This plate joins the lower and upper halves of a portable plasma cutter's carriage and passes on about 170 N m of tilt from the boom above; 300 are needed a year. Measured from its middle, x across and y along the rail: two cheeks below at y = ±209 each offer a 6 mm dowel at x = 0 and take M6 screws from above at x = ±85; two cheeks above at y = 40 and 160 have 6 mm dowels at x = ±60 and M6 screws coming down at x = ±85; side walls bear at x = ±163 with M4 screws at y = ±60 and ±180; an equipment plate needs M4 at x = ±142, y = -207 and 11; an M8 x 1 switch stands at (-150, 35). A drive centred on y = 100 passes up through the plate, 90 wide from x = -29 to 109, with a 32 mm pinion out to x = 156, and the hood leaves 447 mm of length.

The plate has to be flat, stiff and full of threads, so it is 10 mm 6061, laser-cut to 326 x 446. The thickness also lets the side walls screw into its edges: an M4 thread there has 3 mm of metal above and below.

One window clears the drive. It is 96 wide around the 90 mm drive and narrows to 44 around the pinion. Beside the pinion only a 5.5 mm strip remains to the wall, the plate's narrowest place. The window's corners have a 7 mm radius.

Of each pair of dowels, one gets a reamed 6 mm hole and the other a slot of 8 x 6.03 that points at it. The slot still fixes the angle, but the distance between dowels need not be held closely. The lower cheeks' screws pass through 6.6 mm holes, and the upper cheeks' screws enter M6 threads in the plate.

The model, in FreeCAD:

```python
"""Base plate."""

import FreeCAD as App
import Part
from FreeCAD import Vector

RAIL_W = 340
BEAM_W = 40
BEAM_X = (RAIL_W - BEAM_W) / 2
SENSOR_D = 8
MODULE = 1
PINION_TEETH = 30
PINION_W = 12
PINION_R = MODULE * PINION_TEETH / 2
PINION_OUT = 50  # reducer's face to the middle of the rack
REDUCER_L = 53
STEPPER_L = 76
BRACKET_W = 90
CAR_L = 450
CAR_W = 330
BOOM_OFF = 100  # the boom lies this far behind the carriage's middle
PLATE_T = 10
CHEEK_T = 12
CHEEK_SCREWS = 170
CHEEK_DOWELS = 120
DOWEL_D = 6
DOWEL_RUN, DOWEL_PLAY = 2, 0.03  # the second dowel of each pair stands in a slot that is this much longer and wider
BOGIE_L = 430
DECK_CHEEKS = 120
BOGIE_CHEEKS = BOGIE_L - CHEEK_T
SIDE_T = 2
INSIDE_W, BASE_L = CAR_W - 2 * SIDE_T, CAR_L - 4
TRAY_Y = -98
TRAY = (300, 234)
TRAVEL_SENSOR_Y = 35
X = Vector(1, 0, 0)
Z = Vector(0, 0, 1)
PITCH = {3: 0.5, 4: 0.7, 5: 0.8, 6: 1, 8: 1.25, 10: 1}  # M10 x 1 for gas unions
CLEAR = {3: 3.4, 4: 4.5, 5: 5.5, 6: 6.6, 8: 9}
LEAD_IN = 0.4  # chamfer of fitted bores and slots


def row(count, pitch):
    """Evenly spaced about 0."""
    return [(k - (count - 1) / 2) * pitch for k in range(count)]


def corners(across, along, about=(0, 0)):
    return [(about[0] + x, about[1] + y) for x in row(2, across) for y in row(2, along)]


def level(points, z):
    return [Vector(x, y, z) for x, y in points]


def cheek_foot(y):
    return [(x, y) for x in row(2, CHEEK_DOWELS)]


RAIL_DRIVE_AT = Vector(BEAM_X - PINION_OUT, BOOM_OFF, 0)  # the reducer's output face, on the drive's centre line
BASE_DOWELS = [
    level(pair, PLATE_T)
    for pair in [[(0, y) for y in row(2, BOGIE_CHEEKS)], *[cheek_foot(BOOM_OFF + y) for y in row(2, DECK_CHEEKS)]]
]
BASE_HOLES = level(corners(CHEEK_SCREWS, BOGIE_CHEEKS), PLATE_T)
BASE_DECK_TAPS = level(corners(CHEEK_SCREWS, DECK_CHEEKS, (0, BOOM_OFF)), PLATE_T)
BASE_TRAY_TAPS = level(corners(TRAY[0] - 16, TRAY[1] - 16, (0, TRAY_Y)), PLATE_T)
BASE_SENSOR_TAP = [Vector(-BEAM_X, TRAVEL_SENSOR_Y, PLATE_T)]
BASE_EDGE_TAPS = {s: [Vector(s * INSIDE_W / 2, y, PLATE_T / 2) for y in row(4, 120)] for s in (1, -1)}


def drill(points, d, depth=PLATE_T, out=Z):
    """Equal holes that start at points on a face whose outward normal is `out`."""
    return [Part.makeCylinder(d / 2, depth, p, out * -1) for p in points]


def dowel_slot(first, second):
    """A slot at the second dowel, in line with both."""
    r = (DOWEL_D + DOWEL_PLAY) / 2
    h = (DOWEL_D + DOWEL_RUN) / 2 - r
    outline = Part.Wire([
        Part.LineSegment(Vector(-h, -r, 0), Vector(h, -r, 0)).toShape(),
        Part.Arc(Vector(h, -r, 0), Vector(h + r, 0, 0), Vector(h, r, 0)).toShape(),
        Part.LineSegment(Vector(h, r, 0), Vector(-h, r, 0)).toShape(),
        Part.Arc(Vector(-h, r, 0), Vector(-h - r, 0, 0), Vector(-h, -r, 0)).toShape(),
    ])
    slot = Part.Face(outline).extrude(Vector(0, 0, -PLATE_T))
    slot.Placement = App.Placement(second, App.Rotation(X, second - first))
    return slot


def core(thread):
    """The tap drill."""
    return round(thread - PITCH[thread] + 0.01, 1)


def round_corners(block, radius):
    """Fillets the upright edges."""
    return block.makeFillet(radius, [e for e in block.Edges if e.BoundBox.ZLength > PLATE_T / 2])


def base_blank():
    """The rail's drive stands up through the window"""
    blank = round_corners(Part.makeBox(INSIDE_W, BASE_L, PLATE_T, Vector(-INSIDE_W / 2, -BASE_L / 2, 0)), 3)
    drive_l, drive_w = REDUCER_L + STEPPER_L + 18, BRACKET_W + 6
    pinion_l, pinion_w = PINION_OUT + PINION_W / 2 + 1.5, 2 * PINION_R + 14
    drive = Part.makeBox(drive_l, drive_w, PLATE_T, RAIL_DRIVE_AT + Vector(12 - drive_l, -drive_w / 2, 0))
    pinion = Part.makeBox(pinion_l, pinion_w, PLATE_T, RAIL_DRIVE_AT + Vector(0, -pinion_w / 2, 0))
    window = round_corners(drive.fuse(pinion).removeSplitter(), 7)
    return blank.cut(window)


cutters = drill([first for first, _ in BASE_DOWELS], DOWEL_D)
cutters += [dowel_slot(first, second) for first, second in BASE_DOWELS]
cutters += drill(BASE_HOLES, CLEAR[6])
cutters += drill(BASE_DECK_TAPS, 6)
cutters += drill(BASE_TRAY_TAPS, 4)
cutters += drill(BASE_SENSOR_TAP, SENSOR_D)
plate = base_blank().cut(cutters)

# a blind thread has room for the tap's lead
for s, points in BASE_EDGE_TAPS.items():
    plate = plate.cut(drill(points, 4, 12, X * s))
    plate = plate.cut(drill(points, core(4), 12 + 2.5 * PITCH[4], X * s))

# lead-ins of the dowels' holes and slots
dowels = [p for pair in BASE_DOWELS for p in pair]
mouths = [
    e for e in plate.Edges
    if e.BoundBox.ZMin > PLATE_T - 0.01 and any(e.CenterOfMass.distanceToPoint(p) < DOWEL_D for p in dowels)
]
plate = plate.makeChamfer(LEAD_IN, mouths)

result = plate
Part.show(result)
```
